A touch screen sits behind an opening in a robot's plastic front panel. The screen hangs on the frame and the panel on the shells, so the gap between them varies a little. This part closes the gap.

- Screen: flat glass, 362 × 626 mm, with an active area of 336 × 598 mm in its middle.
- Panel opening: 340 × 600 mm, corner radius 17 mm, centred on the screen.
- Round the opening the panel's back is flat for 4.5 mm, then rises away from the glass.
- Gap between glass and that flat: 1.4 mm.
- Keep dust and wiping fluid out, without pressing on the active area.
- It must not show from the front.
- It stays with the screen when the panel is taken off.
- Two per robot, 600 a year.

Soft foam follows a gap that varies. I take 2 mm self-adhesive foam, which the 1.4 mm gap squeezes by 30%. It must be closed-cell, since open cells would soak up the wiping fluid. Die-cutting it as one closed frame leaves no joints at the corners for fluid to creep through.

The inner edge is 342 × 602 mm. It hides 1 mm behind the panel's edge and, along the straight sides, stays at least 2 mm off the active area. Its corner radius is 3 mm, which keeps 2 mm off at the corners too: with the opening's 17 mm the strip would cover the active area's square corners by up to 3.5 mm, and the panel would press on it there. The panel has to follow, since the strip lies outside its present flat at the corners and would not seal there. I ask the panel's designer to bring the corner radius of the opening and of its flat down from 17 to 3 mm, before the strip is made.

The outer edge is 358 × 618 mm, inside the glass all round. That makes the strip 8 mm wide. The panel's flat presses only on the inner 3.5 mm; the rest is there for the adhesive, so the strip stays on the glass when the panel comes away.

The part in build123d (millimetres):

```python
"""Screen pad."""

from build123d import *

WINDOW_W = 340
WINDOW_H = 600
WINDOW_R = 3  # clears the active area's square corners; the panel's opening and flat need the same
SCREEN_PAD_T = 2
SCREEN_PAD, SCREEN_PAD_WINDOW = (WINDOW_W + 18, WINDOW_H + 18, WINDOW_R), (WINDOW_W + 2, WINDOW_H + 2, WINDOW_R)


def pane(w, h, r=0, at=(0, 0)):
    """A rectangle with round corners; it is a slot where the radius is half its height."""
    with BuildSketch() as sketch:
        if r >= h / 2:
            SlotOverall(w, h)
        elif r:
            RectangleRounded(w, h, r)
        else:
            Rectangle(w, h)
    return Pos(*at) * sketch.face()


face = pane(*SCREEN_PAD) - pane(*SCREEN_PAD_WINDOW)
t = SCREEN_PAD_T

with BuildPart() as piece:
    extrude(face, amount=t)

result = piece.part
```
